This hood covers the electronics in the nose of a low transport robot. Datum: robot centre, heights from the floor, y forward. 200 a year; dry halls, 5 to 40 °C.

- Rests on steel at 281 mm height. Screws with shoulders 7 mm across and 3 mm long, and 11 mm heads, stand at (±225, 299), (±305, 299) and (±185, 470).
- A load plate comes down to 290 mm height over |x| < 335, y < 450. The hood must come off without reaching screws there.
- Side covers end at y = 284.
- A safety scanner looks out below 140 mm height; keep that free.
- A camera funnel behind the front needs an opening of 100 by 72 mm, centred 187 mm up.
- Light strips, 15.8 mm high and centred 192 mm up, run from x = ±178 round the corners to y = 312.
- Room: 400 mm either side, 582 mm forward.
- Must stand knocks by hand and foot.

A large, thin, closed shape at 200 a year suits vacuum forming, which needs only a one-sided tool. ABS of 3 mm takes knocks and comes in its final colour. That is the finished wall, not the sheet: two hoods formed back to back and sawn apart stretch 0.44 m² of sheet to 0.76 m², which would leave only about 1.7 mm of a 3 mm sheet. An average wall of 3 mm takes 5.2 mm, so the sheet must be 6 mm thick. The tool asks for draft, so the walls lean in by 1.5°. The top edge has an 18 mm bevel with 8 mm radii, where a sharp corner would thin the sheet.

Four of the six screws lie under the load plate. For these I cut slots, 8 mm wide and open toward the rear edge, so the hood slides beneath their heads. Only the two at y = 470, 20 mm beyond the plate, go through round holes and have to come out. The shoulders take the tightening force, so no head squeezes the plastic.

The lower edge stops at 140 mm, above the scanner's view. Camera opening and light slots are cut on a router after forming, since the tool can't make holes.

The model, in build123d:

```python
"""Front hood. The origin is the robot's centre at floor level, z points up, and the front lies toward -y: the brief's y with its sign changed."""

from functools import cache
from math import asin, atan2, cos, degrees, hypot, radians, sin, sqrt, tan
from build123d import *

HALF_W, HALF_L = 400, 575
BOW_R, CORNER_R, CORNER_FLAT = 1625, 40, 8
BOW_ANGLE = degrees(asin((HALF_W - CORNER_R) / hypot(BOW_R - CORNER_R, CORNER_FLAT)) - atan2(CORNER_FLAT, BOW_R - CORNER_R))
BOW_Y = BOW_R - HALF_L
CORNER_X = HALF_W - CORNER_R
CORNER_Y = BOW_Y - (BOW_R - CORNER_R) * cos(radians(BOW_ANGLE)) + CORNER_FLAT * sin(radians(BOW_ANGLE))
SHELL, DRAFT = 3, 1.5
HOOD_Z = 140
DECK_Z = 284
BEVEL = 18
BLEND = 8
SEAM_Y = 285
WINDOW_W, WINDOW_H, WINDOW_Z = 100, 72, 187
STRIP_H = 16
STRIP_Z = 192
STRIP_X = 178
STRIP_Y = 312
HOOD_PINS = [(side * x, -299) for side in (1, -1) for x in (225, 305)]
PIN_SLOT = 8
NOSE_POSTS = [(side * 185, -470) for side in (1, -1)]


def pair(x, y, about=(0, 0)):
    return [(about[0] + side * x, about[1] + side * y) for side in (1, -1)]


def raised(points, z):
    return [(x, y, z) for x, y in points]


def window(x0, x1, y0, y1, r, mode=Mode.SUBTRACT):
    """A rectangle with round corners in the sketch that is open."""
    with Locations(((x0 + x1) / 2, (y0 + y1) / 2)):
        RectangleRounded(abs(x1 - x0), abs(y1 - y0), r, mode=mode) if r else Rectangle(abs(x1 - x0), abs(y1 - y0), mode=mode)


def on_bow(angle, inset=0):
    return (BOW_R - inset) * sin(radians(angle)), BOW_Y - (BOW_R - inset) * cos(radians(angle))


def on_corner(angle, inset=0):
    return CORNER_X + (CORNER_R - inset) * sin(radians(angle)), CORNER_Y - (CORNER_R - inset) * cos(radians(angle))


@cache
def plan(inset=0, z=0):
    """The robot's outline from above, drawn in by inset."""
    with BuildSketch(Plane.XY.offset(z)) as outline:
        with BuildLine():
            x, y = on_bow(BOW_ANGLE, inset)
            ThreePointArc((-x, y), on_bow(0, inset), (x, y))
            corner = [Line((x, y), on_corner(BOW_ANGLE, inset)), ThreePointArc(*[on_corner(angle, inset) for angle in (BOW_ANGLE, 45, 90)])]
            mirror(corner, Plane.YZ)
            mirror(about=Plane.XZ)
            for side in (1, -1):
                Line((side * (HALF_W - inset), CORNER_Y), (side * (HALF_W - inset), -CORNER_Y))
        make_face()
    return outline.sketch if outline.face().normal_at().Z > 0 else Sketch([-outline.sketch.face()])


def ahead_of(y):
    """The plane that keeps what lies in front of -y."""
    return Plane.XZ.offset(y)


@cache
def hood_body(inset=0, below=0):
    """The solid upper body, or the room inside it."""
    with BuildPart() as body:
        extrude(plan(inset - below * tan(radians(DRAFT)), HOOD_Z - below), DECK_Z - inset - HOOD_Z + below, taper=DRAFT)
        chamfer(body.edges().group_by(Axis.Z)[-1], BEVEL - inset * (2 - sqrt(2)))
        levels = body.edges().filter_by(Plane.XY).group_by(Axis.Z)
        fillet(levels[-1] + levels[-2], BLEND - inset)
    return body.part


PIN_SLOT_END = HOOD_PINS[0][1] - 1


@cache
def hood():
    """Slides under four screw heads at its seam, and is held by two screws beyond the load plate.
    All six are shoulder screws, which tighten on steel; their seats are faced to the shoulders' length."""
    with BuildPart() as shell:
        add(hood_body())
        add(hood_body(SHELL, 10), mode=Mode.SUBTRACT)
        split(bisect_by=ahead_of(SEAM_Y))
        with BuildSketch(ahead_of(HALF_L)):
            with Locations(*pair(STRIP_X + HALF_W / 2, 0, (0, STRIP_Z))):
                SlotOverall(HALF_W, STRIP_H)
        extrude(amount=-(HALF_L + CORNER_Y + CORNER_R), mode=Mode.SUBTRACT)
        with BuildSketch(Plane.YZ):
            with Locations(((CORNER_Y - STRIP_Y) / 2, STRIP_Z)):
                SlotOverall(-CORNER_Y - STRIP_Y, STRIP_H)
        extrude(amount=HALF_W, both=True, mode=Mode.SUBTRACT)
        with BuildSketch(Plane.XY.offset(DECK_Z)):
            with Locations(*[(x, -SEAM_Y) for x, _ in HOOD_PINS]):
                SlotCenterToCenter(-2 * (PIN_SLOT_END + SEAM_Y), PIN_SLOT, rotation=90)
        extrude(amount=-SHELL, mode=Mode.SUBTRACT)
        with Locations(*raised(NOSE_POSTS, DECK_Z)):
            Hole(PIN_SLOT / 2, 2 * SHELL)
    return shell.part


@cache
def make_front_hood():
    with BuildPart() as front:
        add(hood())
        with BuildSketch(ahead_of(HALF_L)):
            window(-WINDOW_W / 2, WINDOW_W / 2, WINDOW_Z - WINDOW_H / 2, WINDOW_Z + WINDOW_H / 2, 4, Mode.ADD)
        extrude(amount=-20, mode=Mode.SUBTRACT)
    return front.part


result = make_front_hood()
```
